- A 0.42 kg battery pack lies in a bay of a household robot, closed by a cover from below. It must not rattle when the robot drops off a sill.
- The pack is 135 mm long and 38 mm wide. Its top is flat over the middle 22 mm of the width; beyond that the edges are rounded to 8 mm.
- From the pack's top to the bay's roof there are 2 mm, give or take moulding tolerances.
- Two equal pieces share the job, centred 20 mm either side of the pack's middle.
- A connector comes through the roof 46 mm from the middle, on one side; its flange under the roof is 15 mm long.
- They stay on the pack when it is changed.
- 400,000 pieces a year.

The gap is small and varies with two mouldings, so the piece has to be springy over a good part of its thickness. I take 3 mm foam, squeezed by a third to 2 mm. A few tenths more or less still leave it under load.

Each piece is 30 x 24 mm. Foam squeezed this far pushes with roughly 0.01 MPa, so two give 2 x 720 x 0.01 = 14 N, about three and a half times the pack's weight of 4.1 N. Across the pack it runs 1 mm onto each rounded edge, where the surface has dropped by less than 0.1 mm. Lengthwise it ends 35 mm from the middle, 3.5 mm short of the connector's flange.

It is cut from sheet on a steel-rule die and stuck to the pack. The corners are rounded to 2 mm, so that they don't peel.

CAD program (build123d, mm):

```python
"""Battery pad."""

import math
from functools import cache
from build123d import *

DRAFT = 0.6
BATTERY_PAD = (30, 24, 2)
BATTERY_PAD_T = 3


def polar(r, angle, centre=(0, 0)):
    return centre[0] + r * math.cos(math.radians(angle)), centre[1] + r * math.sin(math.radians(angle))


def bearing_to(a, b):
    return math.degrees(math.atan2(b[1] - a[1], b[0] - a[0]))


def hull(*discs, grow=0):
    """The outline round discs (x, y, r), given anticlockwise."""
    normals = [bearing_to(a, b) - math.degrees(math.acos((a[2] - b[2]) / math.dist(a[:2], b[:2]))) for a, b in zip(discs, discs[1:] + discs[:1])]
    edges = []
    for k, here in enumerate(discs):
        ahead, start, sweep = discs[(k + 1) % len(discs)], normals[k - 1], (normals[k] - normals[k - 1]) % 360
        edges.append(Edge.make_three_point_arc(*(polar(here[2] + grow, start + sweep * part, here) for part in (0, 0.5, 1))))
        edges.append(Edge.make_line(polar(here[2] + grow, normals[k], here), polar(ahead[2] + grow, normals[k], ahead)))
    return Face(Wire(edges))


def oblong(x0, x1, y0, y1, r=1, grow=0):
    x0, x1 = sorted((x0, x1))
    return hull((x0 + r, y0 + r, r), (x1 - r, y0 + r, r), (x1 - r, y1 - r, r), (x0 + r, y1 - r, r), grow=grow)


def pane(w, h, r, grow=0):
    return oblong(-w / 2, w / 2, -h / 2, h / 2, r, grow)


def prism(outline, z0, z1, draft=DRAFT):
    """The outline lies at z0; the sides lean in toward z1."""
    way = Vector(0, 0, abs(z1 - z0))
    solid = Solid.extrude_taper(outline, way, draft) if draft else Solid.extrude(outline, way)
    return Pos(0, 0, z0) * (solid if z1 > z0 else solid.mirror(Plane.XY))


class Pad(BasePartObject):
    """An extrusion with draft."""

    def __init__(self, outline, z0, z1, draft=DRAFT, mode=Mode.ADD):
        super().__init__(prism(outline, z0, z1, draft), mode=mode)


@cache
def make_battery_pad():
    with BuildPart() as pad:
        Pad(pane(*BATTERY_PAD), 0, BATTERY_PAD_T, 0)
    return pad.part


result = make_battery_pad()
```
